A toy drip has a flat wooden bag, 12 mm thick, with a cord hanging from it as the tube. This part joins the two and looks like the bag's outlet.

The bag's lower edge has a socket 8 mm across and 8 mm deep. The cord is soft braided cotton, 4 mm across, and its upper end stops level with the bag's edge. A sliding block on the cord comes up against the outlet from below. The block's top has a coned mouth 6 mm across, and it must stop there rather than swallow the outlet's end.

Children will tug the cord: the joint has to hold 90 N. Nothing should stand out past the bag's faces. 10,000 a year.

Both joints are glued, so the part needs bare wood and enough length. It is turned in beech with the grain along its axis, and varnished only outside.

A 7.9 mm spigot, 8 mm long, fills the bag's socket. The body is 9 mm across, which gives a small shoulder to set the depth and stays inside the bag's 12 mm.

A 4.1 mm hole runs right through. The cord is glued over the body's 14 mm: 90/(π x 4 x 14) = 0.5 MPa. The spigot's glue sees about the same. The thinnest section is the spigot's 1.9 mm wall, where 90 N gives 2.5 MPa along the grain.

The lower edge is rounded by 1 mm. That leaves an end face 7 mm across, wider than the block's 6 mm mouth, so the block stops against it.

The model, in FreeCAD:

```python
"""Drip outlet, drawn upside down: z = 0 is the bag's lower edge, and the cord leaves at the top."""

import FreeCAD as App
import Part
from FreeCAD import Vector

EDGE = 1
GLUE = 0.1
RUN = 0.5
PEG_D = 8
SPIGOT_L = 8
OUTLET_D, OUTLET_L, CORD_D = 9, 14, 4


def rim(body, z):
    """The edges centred at height z."""
    return [e for e in body.Edges if abs(e.CenterOfMass.z - z) < 1e-4]


def billet(d, length, top=EDGE, bottom=EDGE):
    """A round body on z = 0 with rounded ends."""
    body = Part.makeCylinder(d / 2, length)
    for z, radius in ((length, top), (0, bottom)):
        if radius:
            body = body.makeFillet(radius, rim(body, z))
    return body


def spigot(d, length, lead=RUN):
    """A pin under z = 0 with a chamfered end."""
    pin = Part.makeCylinder(d / 2, length, Vector(0, 0, -length))
    return pin.makeChamfer(lead, rim(pin, -length))


outlet = billet(OUTLET_D, OUTLET_L, bottom=0).fuse(spigot(PEG_D - GLUE, SPIGOT_L))
bore = Part.makeCylinder(
    (CORD_D + GLUE) / 2, SPIGOT_L + OUTLET_L + 2, Vector(0, 0, -SPIGOT_L - 1)
)
outlet = outlet.cut(bore).removeSplitter()

result = outlet
Part.show(result)
```
